Please design the outer of two concentric dials on top of a hand pipette. The thumb turns it to choose the mode, in clicks of 24° and 12 N mm.

All heights are above the housing's top face. A brass shaft, 6 mm across, rises on the axis. It has a flat, 2.0 mm from the centre, between heights 3.0 and 6.2. Round its foot are a nut, 11 mm across flats and 2 high, and a threaded bush, 9 mm across and 2.5 high; neither turns.

The inner knob is 11.2 mm across. Its underside is at 7.3, and drops to 6.8 when pressed. It must turn and press freely, with little of a gap to see.

A pin hole in the housing, 14 mm from the axis and 1.6 across, must stay open. The dial is pushed on by hand at the bench and must not wobble. 6,000 a year; ethanol wipes.

At 12 N mm, a radius of about 9 mm asks only 1.3 N of the thumb. The wheel is 18.8 mm across at the foot and 16.4 at the top, with ten flutes for grip, and stays well clear of the pin hole. It starts 0.4 mm above the housing.

It is moulded in ABS. The underside is hollow, so nut and bush stand free inside. From the web hangs a hub with the flatted socket. Three ribs in the socket are 0.05 mm tight on the shaft and crush as the wheel is pressed on, which takes up tolerance and wobble.

The top has a well 12 mm across for the knob, 0.4 mm clear all round. Its floor lies 0.5 mm under the pressed knob. The hollow leaves a 1.3 mm web, with 1.5 mm of wall behind the flutes, so the surface does not sink. The gate is on the lower rim.

The part in OpenSCAD (millimetres):

```openscad
// Function wheel. z = 0 is its foot, 0.4 above the housing's top face.
// Names ending in _Y are heights on the pipette's own scale, where that face is at 194.

$fn = 96;

eps = 0.01;

DRAFT = 0.6;
SLOPE = tan(DRAFT);
TOP_Y = 194;
WHEEL_Y = TOP_Y + 0.4;
WHEEL_H = 7.3;
WHEEL_D = 18.8;
WHEEL_TOP_D = 16.4;
WHEEL_FLUTES = 10;
KNOB_Y = 201.3;
KNOB_D = 11.2;
KNOB_PUSH = 0.5;
OUTER_SHAFT_D = 6;


// A solid of revolution about Z, from [radius, z] points.
module turned(points) {
    rotate_extrude() polygon(points);
}

// A round recess, d across at its mouth z0, that narrows by the draft down to z1.
module post(d, z0, z1) {
    turned([
        [0, z0 + eps], [d / 2, z0 + eps], [d / 2, z0],
        [d / 2 - abs(z1 - z0) * SLOPE, z1], [0, z1]
    ]);
}

// The section of a shaft with a flat, or of its socket.
module flatted(d) {
    difference() {
        circle(d = d);
        translate([d / 3, -d / 2]) square(d);
    }
}

module fluted_cap(d, top_d, height, flutes, flute_r, depth) {
    lean = atan((d - top_d) / 2 / height);
    fillet_r = 0.8;
    fillet_z = height - fillet_r;
    fillet_x = d / 2 - fillet_z * tan(lean) - fillet_r / cos(lean);
    steps = 24;

    difference() {
        turned(concat(
            [[0, 0], [d / 2, 0]],
            [for (i = [0:steps])
                let (a = lean + (90 - lean) * i / steps)
                [fillet_x + fillet_r * cos(a), fillet_z + fillet_r * sin(a)]],
            [[0, height]]
        ));
        for (i = [0:flutes - 1])
            rotate([0, 0, 90 + 180 / flutes + i * 360 / flutes])
                translate([(d + top_d) / 4 + flute_r - depth, 0, height / 2])
                    rotate([0, -lean - 2, 0])
                        cylinder(r = flute_r, h = 2 * height, center = true);
    }
}

// Takes a flatted shaft on three crush ribs
module ribbed_socket(d, z0, z1) {
    translate([0, 0, z0])
        linear_extrude(height = z1 - z0)
            difference() {
                flatted(d + 0.1);
                for (rib = [[0, d / 3], [120, d / 2], [240, d / 2]])
                    rotate(rib[0]) translate([rib[1] + 0.55, 0]) circle(r = 0.6);
            }
}


difference() {
    fluted_cap(WHEEL_D, WHEEL_TOP_D, WHEEL_H, WHEEL_FLUTES, 1.3, 0.6);
    post(KNOB_D + 0.8, WHEEL_H, KNOB_Y - KNOB_PUSH - 0.5 - WHEEL_Y);
    // room for the nut
    turned([
        [0, -eps], [7.3, -eps], [7.3, 0], [6.5, 4.6],
        [4.3, 4.6], [4.2, 2.6], [0, 2.6]
    ]);
    ribbed_socket(OUTER_SHAFT_D, 0, WHEEL_H);
}
```
